Each of the three blade grips on a helicopter drone needs a lever that turns it about the blade's long axis; 30 a year.

Take the mast axis as zero, with the blade along x.
- The grip has an upright flat, 12.5 off the blade axis on the leading side, starting at x = 30. It has M3 threads at x = 41 and 50.
- The pitch link's ball is centred 37 from the mast axis, 60 degrees from the blade toward its leading edge, level with the blade axis. Its M3 screw points at the mast axis, and the ball seats 4.5 inside its centre.
- The hub's arm is a cylinder 25 across round the blade axis, and ends at x = 28. It does not turn with the grip, which moves 21 degrees each way.
- The hub's core, from which that arm grows, is 38 across round the mast axis and reaches 13 above and below the blade axis.
- The grip also flaps with its blade, 4 degrees each way, on a level pin that crosses the blade axis at x = 17.5.

The link pushes or pulls with up to 190 N, upright, while everything turns at 1,300 rpm.

The lever has to reach back past the end of the hub's arm. It leaves the grip's flat as a strip 4.5 thick and 8 high, then steps outward, about 1.5 mm clear of the hub's cylinder. Both have the blade axis as their centre, so that gap stays the same through the whole pitch range.

The lever clears the hub's core too. With the blade pitched 21 degrees and flapped 4 degrees, both upward, the tip's inner corner lies at x = 7.73 and 19.84 to the side, so 21.3 from the mast axis. The edge beside it comes closest, to 21.1, where the core reaches 19: that leaves 2.1 of air.

The tip is 8 wide and square to the line toward the mast, so the ball seats on a flat face, with a thread right through the 8.5 of metal behind it. The ball works at 37 x sin 60 = 32 from the pitch axis.

At the inner screw hole, 190 N acts 22.5 away: 4.3 N m on 44 mm³, or 97 MPa. The sideways offset adds about 85 MPa of twist. 7075 carries this peak where a softer alloy would leave little for fatigue.

One outline milled from 8 mm plate gives the whole shape; only the screw holes come from the sides.

The part in CadQuery (millimetres):

```python
"""Pitch arm."""

import math
import cadquery as cq

UP = (0, 0, 1)
CLEAR = {2.5: 2.9, 3: 3.4, 4: 4.5, 5: 5.5, 6: 6.6, 8: 9}


def cos(degrees):
    return math.cos(math.radians(degrees))


def sin(degrees):
    return math.sin(math.radians(degrees))


def polar(r, degrees):
    return r * cos(degrees), r * sin(degrees)


def rounded(corners):
    """A sketch from corners (u, v, radius)."""
    points = [(u, v) for u, v, r in corners]
    sketch = cq.Sketch().polygon([*points, points[0]])
    for u, v, r in corners:
        sketch = sketch.vertices(cq.selectors.NearestToPointSelector((u, v, 0))).fillet(r).reset()
    return sketch


BALL_HALF = 4.5
UPPER_BALL_R = 37
LINK_ANGLE = -60  # from a blade to its pitch link, toward the leading edge
HUB_REACH = 28
GRIP_R = HUB_REACH + 2
GRIP_FLAT = 12.5
ARM_SCREWS = (41, 50)
ARM_H, ARM_T = 8, 4.5


def make_pitch_arm():
    """Lies where it sits on a blade along +x."""
    tip = cq.Vector(*polar(UPPER_BALL_R - BALL_HALF, LINK_ANGLE))
    side = cq.Vector(*polar(1, LINK_ANGLE + 90))
    inward = cq.Vector(*polar(-8.5, LINK_ANGLE))
    corners = [
        (ARM_SCREWS[1] + 5, -GRIP_FLAT, 1),
        (GRIP_R + 1, -GRIP_FLAT, 0.5),
        (27, -14.5, 3.2),
        (20, -16, 3.2),
        (*(tip - side * 4 + inward).toTuple()[:2], 2),
        (*(tip - side * 4).toTuple()[:2], 1),
        (*(tip + side * 4).toTuple()[:2], 1),
        (33, -GRIP_FLAT - ARM_T, 6),
        (ARM_SCREWS[1] + 5, -GRIP_FLAT - ARM_T, 2),
    ]
    arm = cq.Workplane("XY").placeSketch(rounded(corners)).extrude(ARM_H / 2, both=True)

    screws = (
        cq.Workplane("XZ", origin=(0, -GRIP_FLAT, 0))
        .pushPoints([(r, 0) for r in ARM_SCREWS])
        .circle(CLEAR[3] / 2)
        .extrude(ARM_T)
    )
    link = (
        cq.Workplane(cq.Plane(origin=tip.toTuple(), xDir=UP, normal=(*polar(1, LINK_ANGLE), 0)))
        .circle(3 / 2)
        .extrude(-12)
    )
    return arm.cut(screws).cut(link)


result = make_pitch_arm()
```
